On a parallel gripper, a finger has to work well ahead of the jaw that moves it. Design the piece that joins them. Datum: the jaw's axis on the plane where the finger's back lies; x towards the finger, y outwards, in mm.

- Jaw end: a 30 mm round shaft that reaches 3 past the plane, its last 1.5 a cone down to 28.9. M5 threads in a diamond 22.5 across, 10 deep; a 4 mm dowel at x -6.5, z -6.5 stands out 4.
- Finger: back 45 long and 20 wide, centred at x 56. M6 threads at ±15 from its middle; two 4 mm m6 dowels at ±6 stand out 4.
- Grip: 405 N outwards at x 68.5, falling to zero each cycle.
- The gripper's end cap lies 0.5 inside the plane when closed.
- Fingers are changed on site and must return to the same place.
- Coolant; 1,600 a year.

Screw heads set the thickness, not bending: a 5.5 mm counterbore, 3.5 mm of steel under the M5 head and the 3 mm pilot make 12 mm. Where the arm narrows to 20 mm, at x 27, the grip acts 41.5 mm away: 405 x 41.5/(20 x 12²/6) = 35 MPa in a 12 mm plate. At the rear finger screw the countersink raises it to about 46 MPa. C45 carries that easily.

Round the jaw end the plate widens to a 40 mm pad, with 7 mm fillets into the arm. A 3 mm deep pilot centres it on the shaft, over the 1.2 mm between the pilot's lead-in and the shaft's cone, and a dowel sets its angle. The front screw sees about 0.8 kN from the tipping load, well under its preload.

The finger's M6 screws are countersunk to lie under the outer face. One of its dowels has a round hole, the other a slot pointing at it, so a changed finger goes back to its place even if the dowels' spacing is slightly off. The round hole and the slot's width are 4.02 mm, held to 4.015 to 4.025. A 4 mm hole reamed H7 can be up to 0.012 mm smaller than an m6 dowel, and a finger might have to be knocked on and off. At 4.015 to 4.025 mm the dowel, 4.004 to 4.012, always has 0.003 to 0.021 mm of play and slips in by hand.

The outline is milled from the outer face, the locating holes from the inner one; then it is blackened.

The model, in FreeCAD:

```python
"""Carrier. Origin: the jaw's axis on the inner face."""

import FreeCAD as App
import Part
from FreeCAD import Vector

CLEAR = {3: 3.4, 4: 4.5, 5: 5.5, 6: 6.6}  # ISO 273 medium
SUNK_HEAD_D, SUNK_BELOW = 13.44, 0.3  # ISO 10642 M6, and how far it lies under the face
DOWEL_SEAT = 5
DOWEL_SLOT, DOWEL_SLOT_PLAY = 0.6, 0.02  # the second dowel of a pair lies in a slot, so much longer and wider than it
DOWEL_PLAY = 0.02  # the finger's round dowel hole is so much over size, held to 0.005, and its m6 dowel slips in
EDGE, LEAD_IN = 0.5, 0.3  # chamfers on outer edges; in the pilot and dowel holes
JAW_X = 68
JAW_OUT = 43.5
ROUND_D = 30
ROUND_L = 20
ROUND_DOWEL, DOWEL_D = (-6.5, -6.5), 4  # clocks the carrier
CARRIER_Y, CARRIER_T, CARRIER_PAD, CARRIER_FILLET = 60.5, 12, 40, 7
CARRIER_PCD, CARRIER_CBORE, CARRIER_CBORE_DEPTH = 22.5, 10, 5.5  # four M5
CARRIER_SCREWS = [(CARRIER_PCD / 2 * u, CARRIER_PCD / 2 * v) for u, v in ((1, 0), (0, 1), (-1, 0), (0, -1))]
CARRIER_EDGE = 0.3  # breaks the mouths of the counterbores
PILOT_DEPTH = JAW_OUT + ROUND_L - CARRIER_Y
FINGER_X = 124
FINGER_BACK = 45
FINGER_T = 20
FINGER_SCREW_PITCH = 30
FINGER_SCREWS = (-FINGER_SCREW_PITCH / 2, FINGER_SCREW_PITCH / 2)
FINGER_DOWELS = (-6, 6)


def hole(part, y, spots, d, depth, lead=0, way=1):
    """Cuts a hole at each (x, z) into the face at y that faces way; lead widens its mouth at 45 degrees, as a lead-in, a broken edge or a countersink."""
    inward = Vector(0, -way, 0)
    for x, z in spots:
        mouth = Vector(x, y, z)
        part = part.cut(Part.makeCylinder(d / 2, depth, mouth, inward))
        if lead:
            part = part.cut(Part.makeCone(d / 2 + lead, d / 2, lead, mouth, inward))
    return part


def countersunk(part, y, spots, depth):
    """The holes for ISO 10642 M6 screws."""
    return hole(part, y, spots, CLEAR[6], depth, SUNK_HEAD_D / 2 + SUNK_BELOW - CLEAR[6] / 2)


def carrier_outline():
    """Corners (x, z) of the carrier, anticlockwise."""
    pad, arm, tip = CARRIER_PAD / 2, FINGER_T / 2, FINGER_X + FINGER_BACK / 2 - JAW_X
    side = [(-pad, pad - EDGE), (EDGE - pad, pad), (pad - EDGE, pad), (pad, pad - EDGE),
            (pad, arm), (tip - EDGE, arm), (tip, arm - EDGE)]
    return [(x, -z) for x, z in side] + side[::-1]


def slot(x, z, length, width, depth):
    """A slot along x, from y = 0 to depth."""
    r, half = width / 2, (length - width) / 2
    a, b = Vector(x - half, 0, z - r), Vector(x + half, 0, z - r)
    c, d = Vector(x + half, 0, z + r), Vector(x - half, 0, z + r)
    wire = Part.Wire([
        Part.LineSegment(a, b).toShape(),
        Part.Arc(b, Vector(x + length / 2, 0, z), c).toShape(),
        Part.LineSegment(c, d).toShape(),
        Part.Arc(d, Vector(x - length / 2, 0, z), a).toShape(),
    ])
    return Part.Face(wire).extrude(Vector(0, depth, 0))


points = [Vector(x, 0, z) for x, z in carrier_outline()]
carrier = Part.Face(Part.makePolygon(points + points[:1])).extrude(Vector(0, CARRIER_T, 0))

# inner corners between pad and arm
corners = [e for e in carrier.Edges
           if abs(e.CenterOfMass.x - CARRIER_PAD / 2) < 1e-3 and abs(abs(e.CenterOfMass.z) - FINGER_T / 2) < 1e-3]
carrier = carrier.makeFillet(CARRIER_FILLET, corners)

# outlines of both faces
rims = [e for e in carrier.Edges if abs(e.CenterOfMass.y - CARRIER_T / 2) > 1]
carrier = carrier.makeChamfer(EDGE, rims)

carrier = hole(carrier, CARRIER_T, CARRIER_SCREWS, CARRIER_CBORE, CARRIER_CBORE_DEPTH, CARRIER_EDGE)
carrier = hole(carrier, CARRIER_T, CARRIER_SCREWS, CLEAR[5], CARRIER_T)
carrier = countersunk(carrier, CARRIER_T, [(FINGER_X - JAW_X + x, 0) for x in FINGER_SCREWS], CARRIER_T)

# pilot and dowel hole for the round jaw end; a hole and a slot toward it for the finger's dowels
fixing, clocking = [(FINGER_X - JAW_X + x, 0) for x in FINGER_DOWELS]
carrier = hole(carrier, 0, [(0, 0)], ROUND_D, PILOT_DEPTH, LEAD_IN, way=-1)
carrier = hole(carrier, PILOT_DEPTH, [ROUND_DOWEL], DOWEL_D, DOWEL_SEAT, LEAD_IN, way=-1)
carrier = hole(carrier, 0, [fixing], DOWEL_D + DOWEL_PLAY, DOWEL_SEAT, LEAD_IN, way=-1)
carrier = carrier.cut(slot(*clocking, DOWEL_D + DOWEL_SLOT, DOWEL_D + DOWEL_SLOT_PLAY, DOWEL_SEAT))
carrier = carrier.removeSplitter()

# mouth of the slot
mouth = [e for e in carrier.Edges
         if abs(e.CenterOfMass.y) < 1e-3
         and abs(e.CenterOfMass.x - clocking[0]) < DOWEL_D and abs(e.CenterOfMass.z - clocking[1]) < DOWEL_D]
carrier = carrier.makeChamfer(LEAD_IN, mouth)

result = carrier
Part.show(result)
```
